A hinged frame under a robot vacuum cleaner's floating head keeps two brushes in and rugs out. Datum: floor, midway between the wheels; x right, y forward, z up, in mm.
- Brushes, x −74 to 76: radius 14 about y −7.5, z 14; radius 24 about y −47, z 24.
- Their left bearing caps, near x −81, must be held up at z 9 and 19.
- Hinge pins, 3 diameter, at y 18, z 16, project inward from x ±86 to ±80.
- Two latches, 10 wide, centred at x ±94, clip on a section of y −70 to −65, z 3 to 5.5.
- Four 1.2 wire staples cross below the brushes at x −54, −19, 16, 51; feet at y −68.5 and 15.5.
- Dirt flies back into an opening that starts at z 27.
- Obstacles up to z 10 must lift the 4 N head.
- 500,000 a year.

The frame is an ABS plate, 2.5 mm thick, lying 3 mm off the floor. Its opening of 159 by 66.5 mm just clears both brushes where they pass through. It is moulded flat, with a slide pin on each side for the hinge's 3.2 mm holes.

Along the front a ramp climbs from z 3 to 10 in 10 mm of length, so an edge pushes the head up instead of stopping it. Two ribbed skids reach down to z 1 and slide on the floor before the plate does.

At the rear a lip, 1.8 mm thick, stands up to z 28. Dirt thrown over it goes into the opening and can't roll back. Two posts at the left end 0.2 mm under the bearing caps, so closing the guard also locks the brushes in. Split, barbed tabs hold the latches without screws. Small bosses with 1.3 mm holes take the staples' feet, whose ends are then bent over.

CAD program (CadQuery, mm):

```python
"""Brush guard."""

import math
import cadquery as cq


def polar(r, bearing, about=(0, 0)):
    """A point at a bearing from the nose, positive to the right."""
    return about[0] + r * math.sin(math.radians(bearing)), about[1] + r * math.cos(math.radians(bearing))


def bearing(a, b):
    return math.degrees(math.atan2(b[0] - a[0], b[1] - a[1]))


def centres(stage):
    """Centre distance of a gear stage (module, pinion teeth, wheel teeth)."""
    return stage[0] * (stage[1] + stage[2]) / 2


WALL = 2
THIN = 1.8
DRAFT = 0.55
BELLY_Z = 10
GUARD_HINGE = (18, 16)
HEAD_PIN_PLAY = 3.2
HEAD_X = 86
OUTLET = (28, 44)  # the guard's lip and the hood's edge
BEATER = (-7.5, 14)
BRISTLE_D = 48
BRUSH_STAGES = [(0.8, 14, 18), (0.8, 18, 14), (0.8, 14, 14), (0.8, 14, 28)]
BRUSH_SPAN = sum(centres(s) for s in BRUSH_STAGES[1:])
BRISTLE = (BEATER[0] - math.sqrt(BRUSH_SPAN**2 - (BRISTLE_D / 2 - BEATER[1]) ** 2), BRISTLE_D / 2)
SOCKET_X = 80
BRUSH_GRIP = 4  # of the square in its socket
CAP_KEY = 10
CAP_FACE = -HEAD_X + WALL + BRUSH_GRIP + 0.8  # with the guard open, a brush slides this way out of its socket
GUARD_Z = (3, 5.5)
GUARD_REAR = -76
GUARD_RAMP = ((10.5, GUARD_Z[0]), (20.5, BELLY_Z))  # lifts the head over whatever passes under the belly
SKID = (-50, -6, 1)  # from y, to y, height
GUARD_WIRES = [-1.5 + 35 * k for k in (-1.5, -0.5, 0.5, 1.5)]
WIRE_D = 1.2
WIRE_Y = (-68.5, 15.5)
WIRE_TOPS = (GUARD_Z[1] + 3.6, 12.6)
LATCH_X = 94
LATCH_W = 10
LATCH_TAB = (-70, -65)  # of the guard; a latch snaps over it


def block(x0, x1, y0, y1, start, end, draft=0):
    """An upright block that narrows upwards by the draft."""
    base = cq.Workplane("XY", origin=((x0 + x1) / 2, (y0 + y1) / 2, start))
    return base.rect(x1 - x0, y1 - y0).extrude(end - start, taper=draft)


def belt(plane, *circles):
    """The outline that a belt takes round circles (centre, radius), given clockwise."""
    pairs = list(zip(circles, circles[1:] + circles[:1]))
    ways = [bearing(a, b) - math.degrees(math.acos((ra - rb) / math.dist(a, b))) for (a, ra), (b, rb) in pairs]
    outline = plane.moveTo(*polar(circles[0][1], ways[0], circles[0][0]))
    for (_, (b, rb)), way, after in zip(pairs, ways, ways[1:] + ways[:1]):
        outline = outline.lineTo(*polar(rb, way, b)).threePointArc(
            polar(rb, way + (after - way) % 360 / 2, b), polar(rb, after, b)
        )
    return outline.close()


z0, z1 = GUARD_Z
(knee, _), nose = GUARD_RAMP
ramp = [(knee - 0.3, z0), (knee, z0), nose, (nose[0], nose[1] + 1), (nose[0] - 1.4, nose[1] + 1.7), (knee - 0.3, z1)]
skid = [(SKID[0], z0), (SKID[0] + 5, SKID[2]), (SKID[1] - 5, SKID[2]), (SKID[1], z0)]
out, rear, knuckle = LATCH_X + LATCH_W / 2, GUARD_REAR, (SOCKET_X, HEAD_X - 0.4)
(y0, y1), neck = LATCH_TAB, out - LATCH_W - 0.1

guard = (
    block(-out, knuckle[1], -62, knee - 0.3, z0, z1)
    .union(block(-neck, knuckle[1], rear, -58, z0, z1))
    .union(block(-neck, neck, rear, -63, z0, z1))
)
guard = guard.union(
    cq.Workplane("YZ", origin=(-out, 0, 0)).polyline(ramp).close().extrude(out + knuckle[1])
)

# split, barbed tabs for the latches
tab = (
    cq.Workplane("XY", origin=(0, 0, z0))
    .polyline([
        (neck, y0), (out + 0.15, y0), (out + 0.15, y0 - 0.5), (out + 2.6, y0 + 0.4),
        (out + 2.6, y1 - 0.4), (out + 0.15, y1 + 0.5), (out + 0.15, y1), (neck, y1),
    ])
    .close()
    .extrude(z1 - z0)
)
split = (
    cq.Workplane("XY", origin=((neck + out + 8.5) / 2, (y0 + y1) / 2, z0))
    .slot2D(out - neck + 1.5 + 1.6, 1.6)
    .extrude(z1 - z0)
)
tab = tab.cut(split)
guard = guard.union(tab).union(tab.mirror("YZ"))

guard = guard.cut(block(CAP_FACE - 0.3, 79.5, -62.5, 4, z0, z1).edges("|Z").fillet(2))

# lip that the dirt is thrown over
guard = guard.union(block(-HEAD_X + WALL + 0.5, knuckle[1], rear, rear + THIN, z1, OUTLET[0], DRAFT))

web = belt(
    cq.Workplane("YZ", origin=(knuckle[0] + 1, 0, 0)),
    (GUARD_HINGE, 3.4),
    ((nose[0] + 0.2, nose[1] + 1.1), 0.9),
    ((GUARD_HINGE[0] - 2.5, 8.2), 1),
).extrude(knuckle[1] - knuckle[0])
web = web.intersect(block(knuckle[0] + 1.6, knuckle[1], 0, 30, z0, 21, DRAFT))
guard = guard.union(web).union(web.mirror("YZ"))

for y, z in (BEATER, BRISTLE):  # posts that hold the bearing caps up, and the brushes in their sockets
    guard = guard.union(block(CAP_FACE - 3, CAP_FACE - 0.4, y - 3, y + 3, z1, z - CAP_KEY / 2 - 0.2, DRAFT))

for y, root, top in zip(WIRE_Y, (z1, z1 + 2.1), WIRE_TOPS):
    feet = [(x, y) for x in GUARD_WIRES]
    guard = guard.union(
        cq.Workplane("XY", origin=(0, 0, root)).pushPoints(feet).circle(2).extrude(top - 1.1 - root, taper=3)
    )
    guard = guard.cut(
        cq.Workplane("XY", origin=(0, 0, z0)).pushPoints(feet).circle((WIRE_D + 0.1) / 2).extrude(top - z0)
    )

for x in (-92, 82.6):  # ribbed skids
    guard = guard.union(cq.Workplane("YZ", origin=(x - 2.5, 0, 0)).polyline(skid).close().extrude(5))
    guard = guard.cut(
        cq.Workplane("XY", origin=(0, 0, SKID[2]))
        .pushPoints([(x, y) for y in range(SKID[0] + 7, SKID[1] - 6, 3)])
        .rect(3.4, 1.6)
        .extrude(1.6)
    )

guard = guard.cut(
    cq.Workplane("YZ", origin=(-100, 0, 0)).moveTo(*GUARD_HINGE).circle(HEAD_PIN_PLAY / 2).extrude(200)
)

result = guard
```
